- Job: gives an octagonal tube in a robot gripper's frame a flat face, onto which clamp stations and pin brackets are screwed.
- Tube: 50 mm across flats. Every face has a row of 11 mm holes at 30 mm pitch, which take M8 blind rivet nuts. One hole in each row lies level with the saddle's centre.
- Mounted plate: its face lies 40 mm from the tube's axis. It has four M8 screws on a 30 × 30 mm square and two 8 mm dowels on the centre line, 15 mm above and below the centre. Screws reach 15 mm into the saddle, dowels 12 mm. Under a pin bracket lies a 3 mm shim, so there they reach 12 mm and 9 mm.
- Load: up to 300 N m about the face's normal in an emergency stop.
- Plates must be exchangeable without fitting work.
- Indoor body shop, oil film and dust.
- 144 a year; other gripper layouts use the same tube.

The section is the same along the whole length, and other layouts can share it. So it is extruded in 6063-T6, sawn to 90 mm and drilled.

A vee sits on two slanted faces of the tube and clears the flat between them by 0.5 mm. It centres itself and cannot rock. Four M8 screws pass through 6 mm wings, 30 mm above and below the centre. Over that 60 mm the 300 N m becomes 5 kN across the vee. At each end 5 / √2 = 3.5 kN presses on one slanted seat, and as much pulls at the screw in the other wing. Tightened to 15 N m, an M8 screw pulls about 9 kN, so the wing stays down. Spot faces of 14 mm make room for the screw heads.

Behind the front face 14.5 mm of metal remains on the centre line, enough for dowels 12 mm deep. If the dowels took all the torque, each would see 300 / 0.030 = 10 kN, or 104 MPa on 8 × 12 mm, and 139 MPa on the 9 mm at a pin bracket; the clamped joint's friction takes part of it. The dowel holes are 0.03 mm over size, so a new plate goes on without reaming.

The part in build123d (millimetres):

```python
"""Saddle. Sits on a 50 mm tube that runs along Z, and gives it a tapped face toward +X."""

import math
from build123d import *

X, Y, Z = Vector(1, 0, 0), Vector(0, 1, 0), Vector(0, 0, 1)
ROOT2 = math.sqrt(2)
THREAD_PITCH = {4: 0.7, 5: 0.8, 6: 1, 8: 1.25, 10: 1.5, 12: 1.5, 16: 1.5}
CLEAR = {4: 4.5, 5: 5.5, 6: 6.6, 8: 9, 10: 11, 12: 12.5}
LEAD_IN = 0.5
SLIP = 0.03  # a pair of dowels is tight in one piece; the other is reamed this much over, so that spares go on without fitting
PITCH = 30
MAIN, BRANCH = 80, 50  # across flats
WING, SEAT_RELIEF = 6, 0.5
WING_EDGE = {MAIN: 11, BRANCH: 10}
SADDLE_FACE = 40
SADDLE_HALF = 22
SADDLE_LENGTH = 90
SPOT_FACE = 14
SQUARE = [(a * PITCH / 2, b * PITCH / 2) for a in (-1, 1) for b in (-1, 1)]  # the four screws of the mounted plate
ROW = 15  # from the centre to each dowel
PLANES = {"X": Plane.YZ, "Y": Plane.XZ, "Z": Plane.XY}
FROM_BASE = (Align.CENTER, Align.CENTER, Align.MIN)
CUT = Mode.SUBTRACT


def outline(plane, corners):
    with BuildSketch(plane) as sketch:
        Polygon(*[c[:2] for c in corners], align=None)
        for a, b, radius in (c for c in corners if len(c) == 3 and c[2]):
            fillet(sketch.vertices().sort_by_distance((a, b, 0))[0], radius)
    return sketch.sketch


def prism(axis, corners, start, end, mode=Mode.ADD):
    plane = PLANES[axis].offset(-end if axis == "Y" else start)
    extrude(outline(plane, corners), amount=end - start, dir=plane.z_dir, mode=mode)


def drilled(mouths, way, d, depth):
    with Locations(*[Plane(m, z_dir=way) for m in mouths]):
        Cylinder(d / 2, depth, align=FROM_BASE, mode=CUT)


def tapped(mouths, way, size, depth, blind=True):
    drilled(mouths, way, size, depth)
    if blind:
        drilled(mouths, way, round(size - THREAD_PITCH[size] + 0.01, 1), depth + 2.5 * THREAD_PITCH[size])


def reamed(mouths, way, d, depth):
    """A reamed hole with a lead-in chamfer."""
    drilled(mouths, way, d, depth)
    with Locations(*[Plane(m, z_dir=way) for m in mouths]):
        Cone(d / 2 + LEAD_IN, d / 2, LEAD_IN, align=FROM_BASE, mode=CUT)


def either(centre, along, step=ROW):
    return [Vector(centre) + along * (k * step) for k in (-1, 1)]


def square(centre, a, b):
    return [Vector(centre) + a * u + b * v for u, v in SQUARE]


def slanted(radial, along):
    """A point beside a tube's slanted face: out along the face's normal, then along the face away from the relieved flat."""
    return (radial - along) / ROOT2, (radial + along) / ROOT2


def both_wings(half):
    return [(c[0], -c[1], *c[2:]) for c in reversed(half)] + half


def seat(af):
    """Half of the vee that sits on a tube, from the relieved flat outward."""
    return [(af / 2 + SEAT_RELIEF, af / ROOT2 - af / 2 - SEAT_RELIEF), slanted(af / 2, WING_EDGE[af])]


def saddle_section():
    shoulder = (BRANCH / 2 + WING) * ROOT2 - SADDLE_HALF
    return both_wings([*seat(BRANCH), slanted(BRANCH / 2 + WING, WING_EDGE[BRANCH]), (shoulder, SADDLE_HALF), (SADDLE_FACE, SADDLE_HALF)])


def saddle_screws(length):
    normals = [(X + Y * side) / ROOT2 for side in (1, -1)]
    return [(either(n * (BRANCH / 2 + WING), Z, (length - PITCH) / 2), -n) for n in normals]


length = SADDLE_LENGTH

with BuildPart() as saddle:
    prism("Z", saddle_section(), -length / 2, length / 2)
    for mouths, way in saddle_screws(length):
        drilled(mouths, way, CLEAR[8], WING)
        drilled(mouths, -way, SPOT_FACE, 20)
    face = X * SADDLE_FACE
    tapped(square(face, Y, Z) if length == SADDLE_LENGTH else either(face, Z), -X, 8, 25, blind=False)
    if length == SADDLE_LENGTH:
        reamed(either(face, Z), -X, 8 + SLIP, 25)

result = saddle.part
```
